- Two of these, side by side, form the last link of a finger-moving linkage and carry the finger's cuff. 100 a year.
- Datum: the wearer's knuckle axis; x along the finger, y away from it.
- Pivot pins of two driving bars at (0, 38) and (0, 60). The bars lie between the plates and come from behind.
- Two pins of the cuff's carrier at (0, 30) and (7, 30).
- Every pin has shoulders 6.2 mm apart; beyond them its ends are 2.03 mm across and 2 mm long. Nothing may stand out beyond the ends.
- Worst case, a motor stall: 1.1 N m on the pair, with 135 N at the upper bar's pin.
- The next finger's linkage is 23 mm away.

The pins' ends are 2 mm long and must finish flush, so the plate is 2 mm thick. I mill it from 6061 and ream the holes to 2 mm. Pins of 2.03 mm then press in and hold the pair together without screw heads.

The outline is a 3.5 mm radius round the corner pins, joined by straight lines. That leaves 2.5 mm of metal round each corner hole. At the lower bar's pin the plate is 14 mm wide. Half the moment, 0.55 N m, on a section modulus of about 50 mm³ beside the hole gives 11 MPa, so stiffness and grip matter here, not strength.

I add a fifth pin at (7, 48) to tie the two plates together ahead of the bars, where nothing swings. The edges have 0.4 mm chamfers on both faces, which suits a part worn beside fingers, and lets either face go outward.

CAD program (build123d, mm):

```python
"""Output plate."""

import math
from build123d import *

LEAD_IN = 0.3
ROCKER_LENGTH = 38
LONG_LENGTH = 60
PLATE_T = 2
PLATE_R = 3.5
PLATE_CHAMFER = 0.4
PIN_SEAT = 2
PIN_SEAT_CHAMFER = 0.15
OUTPUT_PINS, OUTPUT_SPACER = [(0, 30), (7, 30)], (7, 48)


def polar(radius, angle):
    return Vector(radius * math.cos(math.radians(angle)), radius * math.sin(math.radians(angle)))


def heading(v):
    return math.degrees(math.atan2(v.Y, v.X))


def belt(wheels, closed=True):
    """The straight runs (start, end, heading) of a line round wheels (x, y, r); it turns left round a positive r."""
    runs = []
    for (x1, y1, r1), (x2, y2, r2) in zip(wheels, wheels[1:] + wheels[:closed]):
        span = Vector(x2 - x1, y2 - y1)
        way = heading(span) + math.degrees(math.asin((r1 - r2) / span.length))
        runs.append((Vector(x1, y1) + polar(r1, way - 90), Vector(x2, y2) + polar(r2, way - 90), way))
    return runs


def wrap(r, before, after):
    """The angle through which a belt turns on a wheel."""
    return (after - before) % 360 if r > 0 else -((before - after) % 360)


def outline(wheels):
    """A face bounded by arcs on the wheels and the tangents between them."""
    runs = belt(wheels)
    with BuildSketch(mode=Mode.PRIVATE) as sketch:
        with BuildLine():
            for (x, y, r), (_, end, before), (start, stop, after) in zip(wheels, runs[-1:] + runs, runs):
                if r:
                    ThreePointArc(end, Vector(x, y) + polar(r, before + wrap(r, before, after) / 2 - 90), start)
                Line(start, stop)
        make_face()
    return sketch.sketch


def lead_in(builder, width=LEAD_IN):
    """Chamfers both mouths of the holes just made."""
    chamfer(builder.edges(Select.LAST).filter_by(GeomType.CIRCLE), width)


OUTPUT_PLATE = ([(*c, PLATE_R) for c in (*OUTPUT_PINS, OUTPUT_SPACER, (0, LONG_LENGTH))],
                [(0, ROCKER_LENGTH), (0, LONG_LENGTH), *OUTPUT_PINS, OUTPUT_SPACER])


def cheek_plate(wheels, pins):
    with BuildPart() as plate:
        extrude(outline(wheels), PLATE_T / 2, both=True)
        chamfer(plate.faces().filter_by(Plane.XY).edges(), PLATE_CHAMFER)
        with Locations(*pins):
            Hole(PIN_SEAT / 2)
        lead_in(plate, PIN_SEAT_CHAMFER)
    return plate.part


result = cheek_plate(*OUTPUT_PLATE)
```
